- Job: drive a mower's 1.5 kW generator from the engine by a narrow V-belt, XPZ 787.
- The engine's pulley has a 100 mm datum diameter and turns at 3,000 rpm; the generator wants 4,500 to 5,000 rpm. Shaft centres are 265 mm, adjustable.
- Datum: the generator shaft's shoulder, measured downward.
- Shaft: 15 mm diameter, 13 mm long, with a 5 × 5 × 12 key and an M8 thread in its end.
- Belt centre: 12 mm below the shoulder.
- Room: a fixed guard floor lies 26 mm below the shoulder, and everything on the shaft must clear it.
- Dust and damp; 300 a year.

A 63 mm datum diameter gives 3,000 × 100 / 63 = 4,760 rpm, in the generator's range. At that size the SPZ groove has a 34 degree angle; it is 9.7 mm wide at the top and 11 mm deep, in a 67 mm outside.

The pulley is 21 mm long. A washer and M8 head add about 9 mm, which would strike the guard floor at 26. So I sink them in a recess 26 mm across and 7 mm deep, and the head ends 23.3 mm down. The recess floor lies 1 mm past the shaft's end, so the bolt pulls the pulley onto the shoulder.

The torque is only 1,500 / 499 = 3 N m plus losses. Free-cutting 11SMnPb30, turned, broached for the key and zinc plated, is ample.

The model, in FreeCAD:

```python
"""Generator pulley. z runs up from its lower end; the generator shaft's shoulder is at z = 21.

BELT_Z, SHOULDER_Z and GENERATOR_SHOULDER are heights from the top face of the mower's deck.
SHOULDER_Z and PULLEY_L are the engine's shaft shoulder and the length of its pulley, whose lower end is level with this one's.
"""

import math
import FreeCAD as App
import Part
from FreeCAD import Vector

GENERATOR_SHAFT = 15
BELT_Z = -19
PULLEY_DS = (104, 67)
VEE = (9.7, 11)
VEE_ANGLES = (38, 34)
SHOULDER_Z = -10
PULLEY_L = 18
GENERATOR_SHOULDER, PULLEY_RECESS = -7, (26, 7)
SMALL_KEY, SMALL_KEYWAY_TO = (5, 5, 12), 9.8  # DIN 6885 A for a 15 shaft


def turned(profile):
    """Revolves (r, z) corners about z."""
    points = [Vector(r, 0, z) for r, z in profile]
    face = Part.Face(Part.makePolygon(points + points[:1]))
    return face.revolve(Vector(0, 0, 0), Vector(0, 0, 1), 360)


def chamfered(r, z0, z1, c=0.5):
    """One round step of a profile, broken at both ends."""
    return [(r - c, z0), (r, z0 + c), (r, z1 - c), (r - c, z1)]


def keyway(width, to, z0, z1):
    return Part.makeBox(to, width, z1 - z0, Vector(0, -width / 2, z0))


def vee_half(angle, depth):
    """Half the width of an SPZ groove or belt, that far under its top."""
    return VEE[0] / 2 - depth * math.tan(math.radians(angle / 2))


def vee(k, z):
    """The groove of the engine's (0) or the generator's (1) pulley."""
    r, low = PULLEY_DS[k] / 2, vee_half(VEE_ANGLES[k], VEE[1])
    return [(r, z - VEE[0] / 2), (r - VEE[1], z - low), (r - VEE[1], z + low), (r, z + VEE[0] / 2)]


PULLEY_Z = SHOULDER_Z - PULLEY_L
GENERATOR_PULLEY_L = GENERATOR_SHOULDER - PULLEY_Z

rim = chamfered(PULLEY_DS[1] / 2, 0, GENERATOR_PULLEY_L)
outside = rim[:2] + vee(1, BELT_Z - PULLEY_Z) + rim[2:]
bore = [
    (PULLEY_RECESS[0] / 2, 0),
    (PULLEY_RECESS[0] / 2, PULLEY_RECESS[1]),
    (GENERATOR_SHAFT / 2, PULLEY_RECESS[1]),
    (GENERATOR_SHAFT / 2, GENERATOR_PULLEY_L - 0.5),
    (GENERATOR_SHAFT / 2 + 0.5, GENERATOR_PULLEY_L),
]

pulley = turned(outside + bore[::-1])
pulley = pulley.cut(keyway(SMALL_KEY[0], SMALL_KEYWAY_TO, 0, GENERATOR_PULLEY_L))

result = pulley.removeSplitter()
Part.show(result)
```
